In a motor-driven burette this nut turns the rotation of an M8 x 1 stainless screw into the piston's travel of 60 mm. It sits in a carriage 24 mm high, in an upright bore of 11.3 mm; the carriage's top has two M3 threads on an 18 mm circle. Above that top, a rail block comes within 21 mm of the screw's axis. While dosing, the screw pushes the nut upward with 150 N, and with 250 N at a stall; while filling it pulls down. The thread is greased and turns at up to 180 rpm. Play and wear show up directly as dosing error. The yearly number is 400, two for each instrument.

Wear decides the material and the length. Phosphor bronze runs well on stainless steel, and 18 mm of thread gives 18 turns with about 225 mm² of flank, so a stall presses with only 1.1 MPa.

The nut does nothing against play. At the usual 6H/6g tolerances the thread has up to 0.17 mm of it, and the load changes flanks after each filling; on a piston of 14.6 mm the next dose would be up to 28 µL short. The control must therefore run the screw 0.3 mm in the dosing direction after each filling, while the valve is still open to the bottle.

The nut is turned, tapped and parted off in one chucking, which keeps the thread square to the flange. Its body is 11 mm thick and goes 14 mm into the carriage, with 0.15 mm of room all round; the nut can settle on the screw's axis before its screws are tightened. The wall over the thread is 1.5 mm.

A 24 mm flange, 4 mm thick, lies on the carriage and stays 9 mm clear of the rail block. Dosing lifts it, so the two M3 screws carry the thrust: 125 N each at a stall, or 25 MPa.

The model, in FreeCAD:

```python
"""Lead nut."""

import math
import FreeCAD as App
import Part
from FreeCAD import Vector

Z = Vector(0, 0, 1)
CLEAR = {3: 3.4, 4: 4.5, 5: 5.5, 6: 6.6, 8: 9}
SCREW_D = 8
NUT_D, NUT_L, NUT_FLANGE, NUT_FLANGE_T, NUT_PCD = 11, 18, 24, 4, 18


def polar(r, angle):
    return r * math.cos(math.radians(angle)), r * math.sin(math.radians(angle))


def circle_of(count, r, start=0):
    return [polar(r, start + 360 * k / count) for k in range(count)]


def bores(d, depth, way, spots):
    """Like holes."""
    return [Part.makeCylinder(d / 2, depth, Vector(*spot), way) for spot in spots]


NUT_HOLES = dict(thread=bores(SCREW_D, NUT_L, -Z, [(0, 0, NUT_FLANGE_T)]),
                 screws=bores(CLEAR[3], NUT_FLANGE_T, -Z, [(*spot, NUT_FLANGE_T) for spot in circle_of(2, NUT_PCD / 2, 90)]))


def every(holes):
    return [bore for group in holes.values() for bore in group]


def drill(piece, holes):
    """Cuts a piece's holes; threads stand at their major diameter."""
    for bore in every(holes):
        piece = piece.cut(bore)
    return piece


tip = Part.makeCone((NUT_D - 1) / 2, NUT_D / 2, 0.5, Vector(0, 0, NUT_FLANGE_T - NUT_L))
barrel = Part.makeCylinder(NUT_D / 2, NUT_L - NUT_FLANGE_T - 0.5, Vector(0, 0, NUT_FLANGE_T - NUT_L + 0.5))
flange = Part.makeCylinder(NUT_FLANGE / 2, NUT_FLANGE_T)

part = tip.multiFuse([barrel, flange]).removeSplitter()
part = drill(part, NUT_HOLES)

result = part
Part.show(result)
```
